This body carries the spindle and motor of a tilting turntable. Datum: where the tilt axis (x) crosses the spindle axis (z, up with the table flat); y points rearward. Dimensions in mm.

- Ends: 7.94 mm plates with the trunnions, outer faces at x = -143 and 117.
- Spindle housing: 80 mm spigot at (0, 0), flange underside at z = 42, four M6 on a 94 mm circle.
- Motor hangers below: M6 at (-124, 15) and (-55, -65); 9 mm spigots at (-124, -50) and (-55, 65), which set the gear centres.
- Torch bracket, rear face y = 80: M6 at x = -122 and 96, z = 1 and 23.
- Brush holder on top: M5 at (-110.5, 33.9) and (-98.7, 59.3).
- Sheet cover from below, M3 near the corners; an earth screw.
- Gears and motor go in from below.
- Loads: 600 N between the trunnions, 334 mm apart; 150 N forward at the torch column's top, z = 589.
- Tumbler limit: 300 mm.
- Yearly need: 1,000.

Gears and motor go in from below, so the body is an upturned channel: one sheet with two walls bent down, open below and closed at the ends by the trunnion plates. It is 260 mm long, 160 wide and 70 deep, which fits the tumbler.

In 3.42 mm S235 the weight is no problem: 600 x 334 / 4 = 50 N m makes about 6 MPa at the walls' lower edges. The knock is worse. It pulls on a bracket screw with up to 150 x 577 / 22 / 2 = 2 kN, so the wall there is to be tested.

The outline and larger holes are laser cut. The 80 mm seat and the two 9 mm spigot holes are finished after the end plates are welded in, in one set-up, because welding would pull the gear centres out of place.

The sheet is too thin for good M5 and M6 threads, so the bracket and brush-holder holes are sized for clinch nuts. The cover's screws pass through the walls into the thicker end plates.

The model, in CadQuery:

```python
"""Cradle."""

from math import cos, radians, sin
import cadquery as cq

GAUGE = 3.42
CLEAR = {3: 3.4, 4: 4.5, 5: 5.5, 6: 6.6, 8: 9}  # clearance holes
CRADLE_LEFT, CRADLE_RIGHT, CRADLE_HALF, CRADLE_TOP, CRADLE_BOTTOM = -143, 117, 80, 42, -28
END_T = 7.94
COVER_SCREW_Z = -20
COVER_SCREW_XS = (CRADLE_LEFT + END_T / 2, CRADLE_RIGHT - END_T / 2)
BOND_SCREW = (61, -4)
BARREL_D = 80
BARREL_PCD = 94
MOTOR_POSTS, PILOT_POSTS = ((-124, 15), (-55, -65)), ((-124, -50), (-55, 65))
POST_SPIGOT = (9, 3)  # on both ends of the pilot posts, which set the centre distance
BRUSH_R, BRUSH_ANGLE = 141.5, 155  # outside the path of M10 nuts and washers under the table's slots
INSULATOR_SCREWS = ((27, -16), (27, 12))
STAND_FOOT_Z = 12
STAND_SCREWS = (218, 22)
STAND_FOOT_X = (CRADLE_LEFT + CRADLE_RIGHT) / 2
CLINCH_HOLE = {5: 6.4, 6: 8.7}


def polar(r, angle):
    return r * cos(radians(angle)), r * sin(radians(angle))


def rounded_block(half, top, radius):
    """A block as long as the cradle, with its two long top edges rounded."""
    return (
        cq.Workplane("XY", origin=(CRADLE_LEFT, -half, CRADLE_BOTTOM))
        .box(CRADLE_RIGHT - CRADLE_LEFT, 2 * half, top - CRADLE_BOTTOM, centered=False)
        .edges("|X and >Z")
        .fillet(radius)
    )


top = cq.Workplane("XY", origin=(0, 0, CRADLE_TOP))
front = cq.Workplane("XZ", origin=(0, -CRADLE_HALF, 0))
stand_foot = cq.Workplane("XZ", origin=(STAND_FOOT_X, CRADLE_HALF, STAND_FOOT_Z))
brush_place = cq.Workplane("XY").transformed(
    offset=(*polar(BRUSH_R, BRUSH_ANGLE), CRADLE_TOP), rotate=(0, 0, BRUSH_ANGLE - 180)
)

# Bent sheet, of inside radius GAUGE
cradle = rounded_block(CRADLE_HALF, CRADLE_TOP, 2 * GAUGE).cut(
    rounded_block(CRADLE_HALF - GAUGE, CRADLE_TOP - GAUGE, GAUGE)
)

# Holes in the top
cradle = (
    cradle.copyWorkplane(top)
    .pushPoints([(0, 0)])
    .hole(BARREL_D)
    .polarArray(BARREL_PCD / 2, 45, 360, 4)
    .hole(CLEAR[6])
    .pushPoints(MOTOR_POSTS)
    .hole(CLEAR[6])
    .pushPoints(PILOT_POSTS)
    .hole(POST_SPIGOT[0])
    .copyWorkplane(brush_place)
    .pushPoints(INSULATOR_SCREWS)
    .hole(CLINCH_HOLE[5])
)

# Holes in the sides: the cover screws' go through both
cradle = (
    cradle.copyWorkplane(front)
    .pushPoints([(x, COVER_SCREW_Z) for x in COVER_SCREW_XS])
    .hole(CLEAR[3])
    .pushPoints([BOND_SCREW])
    .hole(CLEAR[4], GAUGE + 1)
    .copyWorkplane(stand_foot)
    .rarray(*STAND_SCREWS, 2, 2)
    .circle(CLINCH_HOLE[6] / 2)
    .cutBlind(GAUGE + 1)
)

result = cradle
```
